Cables climb the back of a painting machine's control column behind a removable cover. Where the cover ends, between two top rails, something fixed must carry the enclosure on up. Datum: the rails' top, and the rear face of the cross member between them.

- The rails are 90 mm high and 170 mm apart.
- The cover ends 92 mm below the datum. Inside it is 171 mm wide and reaches 80 mm back. It must lap over this piece by at least 25 mm, and come off to the rear.
- Cables leave upward through two openings in the parts above: one from 5 to 19 mm behind the datum, the other from 50 to 74 mm.
- Paint mist must not get in between this piece and the rails.
- No load but the cables. 120 a year.

The cross member already closes the front, so the piece is a channel that opens toward it. It is 170 mm wide to touch both rails and 79.5 mm deep. That leaves 0.5 mm to the cover at each side and at the back, and both cable openings stay inside its 77.5 mm of clear depth.

It is 120 mm high: 90 mm between the rails and 30 mm below them, of which the cover laps 28 mm. The cover goes on the outside, so that it comes off to the rear. The narrow gap holds back mist, but paint that runs down the back can seep into it.

One laser-cut blank of 2 mm DC01 with two bends makes it, with no seam at the corners. Two millimetres is thick enough to weld tight to the rails without burning through. It is then powder coated with the frame.

The model, in build123d:

```python
"""Duct head. z = 0 is the floor, so the rails' top is z = 1280; the cross member's rear face is y = 0, and +y points to the rear."""

from build123d import *

UP = (0, 0, 1)
BEND_RADIUS = 1  # inside, in sheet thicknesses
TUBE = 90
SIDE_W = 350
TIE = SIDE_W - 2 * TUBE
DECK = 640
TOP = DECK + 640
UNDER = TOP - TUBE
PANEL_T = 2
DUCT_D = 82
DUCT_LAP = 30
DUCT_PLAY = 0.5
KERB_D = DUCT_D - PANEL_T - DUCT_PLAY


def outline(corners):
    """A polygon; a third number rounds that corner."""
    with BuildSketch() as sketch:
        Polygon(*[c[:2] for c in corners], align=None)
        for x, y, radius in (c for c in corners if len(c) == 3):
            fillet(sketch.vertices().sort_by_distance((x, y, 0))[0], radius)
    return sketch.sketch


def folded(line, t):
    """The section of a sheet that lies t thick on the left of line and is bent at each of its corners."""
    ways = [(Vector(b) - Vector(a)).normalized() for a, b in zip(line, line[1:])]
    near, far = [], []
    for k, point in enumerate(line):
        before, after = ways[max(k - 1, 0)], ways[min(k, len(ways) - 1)]
        across = Vector(0, 0, 1).cross(before + after) * (t / (1 + before.dot(after)))
        turn = before.cross(after).Z
        radii = [((BEND_RADIUS + (s * turn > 0)) * t,) if abs(turn) > 1e-6 else () for s in (1, -1)]
        near.append((*point, *radii[0]))
        far.append((point[0] + across.X, point[1] + across.Y, *radii[1]))
    return outline(near + far[::-1])


def along_z(section, z, mode=Mode.ADD):
    extrude(Plane.XY.offset(z[0]) * section, z[1] - z[0], dir=UP, mode=mode)


start = 0
z = (UNDER - DUCT_LAP, TOP)

with BuildPart() as part:
    along_z(folded([(TIE / 2, start), (TIE / 2, KERB_D), (-TIE / 2, KERB_D), (-TIE / 2, start)], PANEL_T), z)

result = part.part
```
